- Closes the motor end of a slide's box and carries the customer's servo in line with the screw.
- Datum: the housing's end face; heights from the machine base. The screw axis is at 37 mm.
- Housing: 34 mm bore on the axis; M4 threads at x ±12, height 6, and x ±25, height 61.5.
- Servo: 40 mm square flange, 30 mm pilot, four M4 on a 46 mm circle at 45 degrees, shaft 25 mm long.
- Coupling hub: from 7 to 16 mm inside the datum. The shaft must fill it and may pass it by 2 mm.
- Side covers: 3 mm walls, 66 mm over their outsides, ending 4.8 mm outside the datum. A lid 43.2 mm wide, at heights 65 to 68, ends 5 mm outside it.
- The base must not be touched.
- Torque: 0.95 N m peak. Indoor cleanroom.
- 300 a year.

Shaft and coupling allow the servo's seat to stand 7 to 9 mm outside the housing; 8 mm is the middle. The plate is milled from 6061-T6 plate and anodised.

Alignment matters most. A 33.95 mm spigot, 2 mm long, centres the plate in the housing, and the 30 mm pilot bore runs through it. Both are cut in one set-up, so their error does not add to the coupling's work.

The plate is stepped. The inner 5 mm is 59.2 mm wide and stops at height 65, so it fits between the side covers and under the lid's level. The outer 3 mm spreads to 66 x 67.5 mm and hides the covers' ends, with 0.2 mm to spare. Its lower edge is 0.5 mm above the base.

The servo's M4 threads use the full 8 mm. At 0.95 N m each screw sees only 0.95 / 0.023 / 4 = 10 N sideways.

The model, in build123d:

```python
"""Motor plate."""

import math
from collections import namedtuple
from build123d import *

CLEAR = {3: 3.4, 4: 4.5, 5: 5.5, 6: 6.4}
LEAD_IN = 0.3
SEAT_LEAD_IN = 0.5
Taps = namedtuple("Taps", "d depth way at")  # way: out of the face; at: the mouths
FAR = (0, 1, 0)
SIDES = (-1, 1)


def pair(x, y, z):
    """A point and its mirror image across the slide's middle."""
    return [(side * x, y, z) for side in SIDES]


LENGTH = 500
BODY_W = 66
BODY_H = 68
PLATE_T, CORNER_R = 3, 2.5  # end plate, lid and the motor plate's flange; the box's long edges
SKIRT = 0.5  # only the rail stands on the base
LID_GAP = 0.4
LID_SEAT = BODY_H - PLATE_T
RAIL_Y = 20
RAIL_L = 400
RAIL_W = 60
AXIS_Z = 37
HOUSING_Y = RAIL_Y + RAIL_L
HOUSING_L = 72
SPIGOT_PLAY = 0.05
CHAMBER_D = 34
MOTOR_PLATE_T, MOTOR_SPIGOT_L = LENGTH - HOUSING_Y - HOUSING_L, 2
PILOT_D, MOTOR_PCD = 30, 46  # flange of a 40 mm servo: pilot 30, four M4 on a 46 circle
MOTOR_PLATE_SCREWS = [(12, 6), (25, 61.5)]  # x, z
MOTOR_PLATE_TAPS = Taps(4, 9.5, FAR, [p for x, z in MOTOR_PLATE_SCREWS for p in pair(x, HOUSING_L, z)])
MOTOR_TAPS = Taps(4, MOTOR_PLATE_T, FAR, [(MOTOR_PCD / 2 * math.cos(a), MOTOR_PLATE_T, AXIS_Z + MOTOR_PCD / 2 * math.sin(a)) for a in (math.radians(45 + 90 * k) for k in range(4))])
FROM_EDGE = (Align.CENTER, Align.MIN)


def facing(way, points):
    """A place at each point, with its z axis along way."""
    return [Plane(point, z_dir=way).location for point in points]


def across(y):
    """The sketch plane across the slide at y: x to the right, z up; it extrudes toward -y, the housing's side."""
    return Plane.XZ.offset(-y)


def turned(profile):
    """The solid of revolution of (radius, z) points."""
    with BuildPart(mode=Mode.PRIVATE) as solid:
        with BuildSketch(Plane.XZ):
            Polygon(*profile, align=None)
        revolve(axis=Axis.Z)
    return solid.part


def drill_point(d):
    return d / 2 / math.tan(math.radians(59))


def holes(way, points, steps, lead_in=0, point=False):
    """Cuts a stepped hole, [(diameter, depth), ...], at each point of the part being built."""
    profile, top = [(0, 0)], 0
    for d, depth in steps:
        profile += [(d / 2 + lead_in, 0), (d / 2, -lead_in)] if lead_in and not top else [(d / 2, -top)]
        profile.append((d / 2, -depth))
        top = depth
    tool = turned(profile + [(0, -top - point * drill_point(steps[-1][0]))])
    add([place * tool for place in facing(way, points)], mode=Mode.SUBTRACT)


def tap_through(taps):
    holes(taps.way, taps.at, [(taps.d, taps.depth)])


def end_sketch():
    """The outline of the box."""
    with BuildSketch(mode=Mode.PRIVATE) as outline:
        with Locations((0, SKIRT)):
            Rectangle(BODY_W, BODY_H - SKIRT, align=FROM_EDGE)
        fillet(outline.vertices().group_by(Axis.Y)[-1], CORNER_R)
    return outline.sketch


with BuildPart() as plate:
    extrude(across(MOTOR_PLATE_T) * end_sketch(), amount=PLATE_T)
    with BuildSketch(across(MOTOR_PLATE_T - PLATE_T)):  # stands between the side covers
        with Locations((0, SKIRT)):
            Rectangle(RAIL_W - 2 * LID_GAP, LID_SEAT - SKIRT, align=FROM_EDGE)
    extrude(amount=MOTOR_PLATE_T - PLATE_T)
    with BuildSketch(across(0)):
        with Locations((0, AXIS_Z)):
            Circle((CHAMBER_D - SPIGOT_PLAY) / 2)
    extrude(amount=MOTOR_SPIGOT_L)
    chamfer(plate.edges().group_by(Axis.Y)[0], LEAD_IN)
    holes(FAR, [(0, MOTOR_PLATE_T, AXIS_Z)], [(PILOT_D, MOTOR_PLATE_T + MOTOR_SPIGOT_L)], SEAT_LEAD_IN)
    holes(FAR, [(x, MOTOR_PLATE_T, z) for x, _, z in MOTOR_PLATE_TAPS.at], [(CLEAR[4], MOTOR_PLATE_T)])
    tap_through(MOTOR_TAPS)

result = plate.part
```
